Each roller half of a pool cleaner runs at its inner end on a fixed acetal pivot; this part carries the roller's PVC tube on that pivot. The tube is 50 mm outside and 42.6 mm inside, sawn square. Measured from its end, the pivot's bracket has its face 2.6 mm outside, and the pivot, 10 mm across at the bracket and 9.8 mm at its tip, reaches 10.6 mm inside. The roller turns at 140 rpm under water, among sand. If someone stands the machine on its nose full of water, up to 33 N bears on this pivot. Water must get into the tube and out again. 120,000 parts are made a year.

A slow, wet, lightly loaded bearing needs no separate bush: 33 N on about 10 x 13 mm is 0.25 MPa. I therefore mould the bore straight into the plug, in ABS, which can be cemented into the PVC tube.

The bore is 10.4 mm at its mouth and tapers with the pivot, so the play is 0.4 mm all along. That lets water through to lubricate it and tolerates fine sand. It ends 1.5 mm beyond the pivot's tip, so the tip never touches.

A collar of 15 mm diameter stands 0.7 mm proud of the end face and comes within 0.3 mm of the bracket. End thrust thus rubs on a small ring, not on the whole face.

A 12 mm skirt and a 1.6 mm flange place the plug in the tube. Four 6 mm holes let the water in and out.

The model, in FreeCAD:

```python
"""Idle plug. Its z runs into the tube from the middle of the pivot's bracket; the tube's end lies at z = 4.4."""

import math
import FreeCAD as App
import Part
from FreeCAD import Vector

DRAFT = 1
BRUSH_X = (2.8, 139)
TUBE_D = 50
TUBE_WALL = 3.7
PLUG_FLANGE = 1.6
FLOOD_HOLES, FLOOD_R, FLOOD_D = 4, 15.3, 6  # the tubes fill with water and drain again
PIVOT_D = 10
PIVOT_L = 15
BRACKET_T = 3.6


def slope(degrees):
    return math.tan(math.radians(degrees))


def post(d, a, b, draft=DRAFT):
    """A round pad, d across at level a."""
    height = abs(b - a)
    return Part.makeCone(d / 2, d / 2 - height * slope(draft), height, Vector(0, 0, a), Vector(0, 0, math.copysign(1, b - a)))


def turned(profile):
    """A profile of (r, z) corners revolved about z."""
    points = [Vector(r, 0, z) for r, z in profile]
    face = Part.Face(Part.makePolygon(points + points[:1]))
    return face.revolve(Vector(0, 0, 0), Vector(0, 0, 1), 360)


def ring_of(shape, count, start=0):
    return [shape.rotated(Vector(0, 0, 0), Vector(0, 0, 1), start + 360 * k / count) for k in range(count)]


def plug_cup(face, way):
    """Flange and skirt of an end plug, with its flood holes."""
    r, seat = TUBE_D / 2 - TUBE_WALL - 0.15, face + way * PLUG_FLANGE
    cup = turned([
        (0, face),
        (TUBE_D / 2 - 0.2, face),
        (TUBE_D / 2 - 0.2, seat),
        (r, seat),
        (r - 0.12, seat + way * 11.3),
        (r - 0.7, seat + way * 12),
        (r - 1.9, seat + way * 12),
        (r - 2.1, face + way * 2.4),
        (0, face + way * 2.4),
    ])
    hole = Part.makeCylinder(FLOOD_D / 2, 3, Vector(FLOOD_R, 0, face), Vector(0, 0, way))
    return cup.cut(ring_of(hole, FLOOD_HOLES, 45))


face = BRUSH_X[0]
plug = plug_cup(face, 1)
plug = plug.multiFuse([
    post(PIVOT_D + 5, face, BRACKET_T / 2 + 0.3),
    post(PIVOT_D + 5, face + 2, PIVOT_L + 4),
]).removeSplitter()
plug = plug.cut(post(PIVOT_D + 0.4, BRACKET_T / 2 + 0.3, PIVOT_L + 1.5, draft=0.5))

result = plug
Part.show(result)
```
